- Carries three planet gears round a sun gear, and drives a small pinion at its outside, in view under a toy's clear dome.
- Datum: the sun's axis, with z = 0 at the top of the fixed toothed wall.
- Fixed wall: 35.6 mm outside diameter, standing 3 mm above its deck.
- Planets: centres 9.6 mm from the axis, 120° apart, between z = -2.8 and 0. Each runs on a bush with a 1.77 mm bore, which is pushed on from below and needs a pin.
- Outer pinion: 9 teeth, module 0.8, shifted 0.2 of a module, axis 24.9 mm out, teeth from z = -0.9 to 2.1. It turns 52/9 times as fast.
- Above, a decorative wheel of 14 mm radius turns at z = 2.1.
- Room: 23.5 mm radius, and no lower than z = -2.3 outside the wall.
- Duty: 5 rpm; about 90 N mm if a finger stops the output.
- Yearly need: 100,000.

The fixed wall can serve as the bearing, so the carrier is a ring that runs round it, with a 35.9 mm bore and 0.3 mm of play. That leaves the middle open for the sun and keeps the planets in view.

Outside are 52 teeth of module 0.8, shifted outward by 0.4 of a module to suit the 24.9 mm centres. They overlap the pinion by 2.2 mm.

Three arms pass over the wall with 0.2 mm of clearance, and end in 1.8 mm pins. With 90 N mm on the ring, each pin carries 90 / (3 x 9.6) = 3.1 N at 1.6 mm from its root. That is 5 N mm on a section modulus of 0.57 mm³, or 9 MPa, so moulded ABS pins do and no steel is needed.

The arms are hollowed by 0.6 mm on top. Teeth and pins form in one half of the mould, and a pin gate feeds the rim between two arms.

The model, in CadQuery:

```python
"""Ring. The planets' carrier, which runs round the deck's toothed wall.
Here z = 0 is the ring's top, 1.9 mm above the brief's datum at the top of that wall."""

from math import acos, cos, degrees, pi, radians, sin, tan
import cadquery as cq

PLAY = 0.2  # running fits, on the diameter and along the axis
PRESSURE_ANGLE, ADDENDUM, DEDENDUM = 20, 0.9, 1.2
BACKLASH = 0.12  # of a module, on each gear
RING = (52, 0.8, 0.4)
PLANET_ORBIT = 9.6
ANNULUS_TOP = -1.9
ANNULUS_R = 17.8
PLANET_Z = -4.7
PLANET_PIN_D = 1.8


def polar(r, angle):
    return (r * cos(radians(angle)), r * sin(radians(angle)))


def turned(profile):
    """A profile of (radius, z) revolved about z."""
    return cq.Workplane("XZ").polyline(profile).close().revolve(360, (0, 0, 0), (0, 1, 0))


def prism(points, z0, z1):
    """A polygon at z0 drawn to z1."""
    return cq.Workplane("XY", origin=(0, 0, z0)).polyline(points).close().extrude(z1 - z0)


def gear(teeth, module, shift, z0, z1):
    """A spur gear from z0 to z1 with involute teeth, the first on +x."""
    alpha, pitch_r = radians(PRESSURE_ANGLE), module * teeth / 2
    base, root, tip = pitch_r * cos(alpha), pitch_r + module * (shift - DEDENDUM), pitch_r + module * (shift + ADDENDUM)

    def half(r):
        roll = acos(base / r)
        return degrees((pi / 2 + 2 * shift * tan(alpha) - BACKLASH) / teeth + tan(alpha) - alpha - tan(roll) + roll)

    outline = cq.Workplane("XY", origin=(0, 0, z0)).moveTo(*polar(root, -half(root)))
    for k in range(teeth):
        a = 360 * k / teeth
        up, down = ([polar(r, a + side * half(r)) for r in (root, (root + tip) / 2, tip)] for side in (-1, 1))
        if k:
            outline = outline.lineTo(*up[0])
        outline = outline.threePointArc(up[1], up[2]).lineTo(*down[2]).threePointArc(down[1], down[0])
    return outline.close().extrude(z1 - z0)


under = ANNULUS_TOP + PLAY
bore_r = ANNULUS_R + 0.75 * PLAY

ring = (
    gear(*RING, -3.5, -0.6)
    .union(turned([(0, -0.6), (20.1, -0.6), (19.7, 0), (0, 0)]))
    .cut(turned([(0, -3.5), (bore_r + 0.3, -3.5), (bore_r, -3.2), (bore_r, 0), (0, 0)]))
)

pin = (
    cq.Workplane("XY", origin=(PLANET_ORBIT, 0, under))
    .circle(PLANET_PIN_D / 2)
    .extrude(PLANET_Z + 0.1 - under)
    .faces("<Z")
    .edges()
    .chamfer(0.2)
)
boss = cq.Workplane("XY", origin=(PLANET_ORBIT, 0, under)).circle(5.2 / 2).extrude(-0.6 - under)
arm = (
    prism([(PLANET_ORBIT - 1, -1.6), (18.4, -2.8), (18.4, 2.8), (PLANET_ORBIT - 1, 1.6)], under, 0)
    .union(boss)
    .union(pin)
)
recess = prism([(PLANET_ORBIT, -0.8), (20.4, -2.1), (20.4, 2.1), (PLANET_ORBIT, 0.8)], -0.6, 0)

for k in range(3):
    ring = ring.union(arm.rotate((0, 0, 0), (0, 0, 1), 120 * k))
    ring = ring.cut(recess.rotate((0, 0, 0), (0, 0, 1), 120 * k))

result = ring
```
